- Closes the top of a drone's rotor pod, over the motor and round the turning propeller drive. 300,000 a year.
- Datum: rotor axis, z up from the arm's mid-plane, x outward.
- It sits on the pod housing's flat top at z 11. The outline there is a circle of radius 11.8 round the axis, joined by tangents to one of radius 5.9 at x −11.5.
- Two 1.4 mm screws come from above at (0.8, ±9), through the 1 mm housing top into pillars below. Locating holes of 1.85 mm are at (5.9, ±8.2).
- The propeller drive turns on the axis, 4.7 mm across to z 14.5 and 5.4 mm above. Blades sweep from z 21.
- The motor, 7 mm across at x −12, ends at z 10.7 and is only a press fit. The cap must keep it in.
- Motor leads loop up to z 13 around x −10.5. The motor needs cooling air; flying is dry.

Three things reach above the housing: the drive, the leads and the motor's heat. The cap answers them with a low tower of three merged drums, rising to z 15.3, on a 1.7 mm plate that carries on the pod's outline.

A 7.4 mm hole round the axis leaves 1 mm a side to the propeller's hub. Over the motor the tower is hollow up to z 14.3, which clears the leads, and three slots in its roof let air through.

The hollow ends near x −14.4, while the can reaches −15.5. The cap's underside therefore lies over the can's edge, 0.3 mm above it, and the motor can't work its way out.

Screw heads sit in oval flats at z 12. Two tapered pegs, 1.4 mm at their tips, set the cap before the screws go in.

It is moulded in ABS. Everything draws up or down, so the mould needs no slides.

CAD program (CadQuery, mm):

```python
"""Pod cap."""

import math
import cadquery as cq

WALL = 1
SMALL_CLEAR = 1.7
SMALL_HEAD = 3.0
POD_UPPER = ((0, 16.6, 13.5, 8.6), (3, 16.2, 13.2, 8.3), (6, 15.1, 12.6, 7.6), (8.5, 13.7, 12, 6.7), (11, 11.8, 11.5, 5.9))
CAP_LAND, CAP_SKIRT = (11.7, 11.7, 11.5, 5.8), (12.7, 10.3, 10.7, 5.6)
TOWER, TOWER_Z, TOWER_HOLE = ((0, 7), (-6.5, 4.7), (-10, 5)), 15.3, 7.4  # drums (x, radius) over shaft and motor
CAP_POSTS, CAP_POST_Z, CAP_PEG = [(5.9, 8.2), (5.9, -8.2)], 13.2, 1.7  # a peg under each post sets the cap on the housing
CAP_RIDGE, CAP_OVAL, CAP_OVAL_R, TOWER_STEP = (10.2, 0.9), (4.4, 1.4), 8.7, (0.4, 13.6)
CAP_SCREWS, CAP_SEAT_Z = [(0.8, 9), (0.8, -9)], 12
POD_TOP = POD_UPPER[-1][0]


def pin(points, d, start, end, draft):
    """A boss or cored hole along z, d across at start and widening by its draft toward end."""
    radii = [d / 2, d / 2 + abs(end - start) * math.tan(math.radians(draft))]
    if end < start:
        radii.reverse()
    cone = cq.Solid.makeCone(*radii, abs(end - start), cq.Vector(0, 0, min(start, end)))
    return cq.Workplane("XY").pushPoints(points).eachpoint(lambda loc: cone.moved(loc))


def bore(points, d, start, end):
    """A seat or short hole along z, without draft."""
    return cq.Workplane("XY", origin=(0, 0, start)).pushPoints(points).circle(d / 2).extrude(end - start)


def egg(z, radius, lobe, lobe_radius):
    """A pod's outline at height z: a circle round the rotor, a smaller one toward the arm, and their tangents."""
    back = (radius - lobe_radius) / lobe
    across = math.sqrt(1 - back ** 2)
    wide = [(-radius * back, s * radius * across) for s in (1, -1)]
    slim = [(-lobe - lobe_radius * back, s * lobe_radius * across) for s in (1, -1)]
    return (
        cq.Workplane("XY", origin=(0, 0, z))
        .moveTo(*wide[1])
        .threePointArc((radius, 0), wide[0])
        .lineTo(*slim[0])
        .threePointArc((-lobe - lobe_radius, 0), slim[1])
        .close()
        .val()
    )


def lobes(circles, z0, z1, draft, edge=0):
    """Drums (x, radius) that run into each other, of those radii at their rounded end z1 and widening toward z0."""
    drums = None
    for x, r in circles:
        drum = pin([(x, 0)], 2 * r, z1, z0, draft)
        if edge:
            drum = drum.faces(">Z").edges().fillet(edge)
        drums = drums.union(drum) if drums else drum
    return drums


def cap_room():
    return lobes([(x, r - WALL) for x, r in TOWER], POD_TOP, TOWER_Z - WALL, 6)


ridge_r, ridge_w = CAP_RIDGE
ridge = (
    cq.Workplane("XY", origin=(0, 0, CAP_LAND[0]))
    .moveTo(*CAP_POSTS[0])
    .threePointArc((ridge_r, 0), CAP_POSTS[1])
    .offset2D(ridge_w / 2)
    .extrude(CAP_POST_Z - CAP_LAND[0] - 0.1)
)

# an oval at the outer end, and one round each screw
ovals = (
    cq.Workplane("XY", origin=(0, 0, CAP_SEAT_Z))
    .pushPoints([(CAP_OVAL_R, 0)])
    .ellipse(CAP_OVAL[1] / 2, CAP_OVAL[0] / 2)
    .pushPoints(CAP_SCREWS)
    .ellipse(CAP_OVAL[0] / 2 + 0.2, SMALL_HEAD / 2)
    .extrude(TOWER_Z - CAP_SEAT_Z)
)

# cooling slots over the motor
slots = (
    cq.Workplane("XY", origin=(TOWER[-1][0], 0, TOWER_Z))
    .polarArray(2.8, 90, 180, 3)
    .slot2D(2.2, 1, 90)
    .extrude(-WALL)
)

cap = (
    cq.Workplane(obj=cq.Solid.makeLoft([egg(*POD_UPPER[-1]), egg(*CAP_LAND), egg(*CAP_SKIRT)], True))
    .union(lobes(TOWER, CAP_SKIRT[0], TOWER_Z, 6, 0.4))
    .union(lobes([(x, r + TOWER_STEP[0]) for x, r in TOWER], CAP_LAND[0], TOWER_STEP[1], 6))
    .union(ridge)
    .union(pin(CAP_POSTS, 2.8, CAP_POST_Z, POD_TOP, draft=2))
    .cut(bore(CAP_POSTS, 1, POD_TOP + WALL, TOWER_Z))
    .union(pin(CAP_POSTS, CAP_PEG - 0.3, POD_TOP - WALL, POD_TOP, draft=8))
    .cut(cap_room())
    .cut(bore([(0, 0)], TOWER_HOLE, POD_TOP, TOWER_Z))
    .cut(ovals)
    .cut(bore(CAP_SCREWS, SMALL_CLEAR, POD_TOP, TOWER_Z))
    .cut(slots)
)

result = cap
```
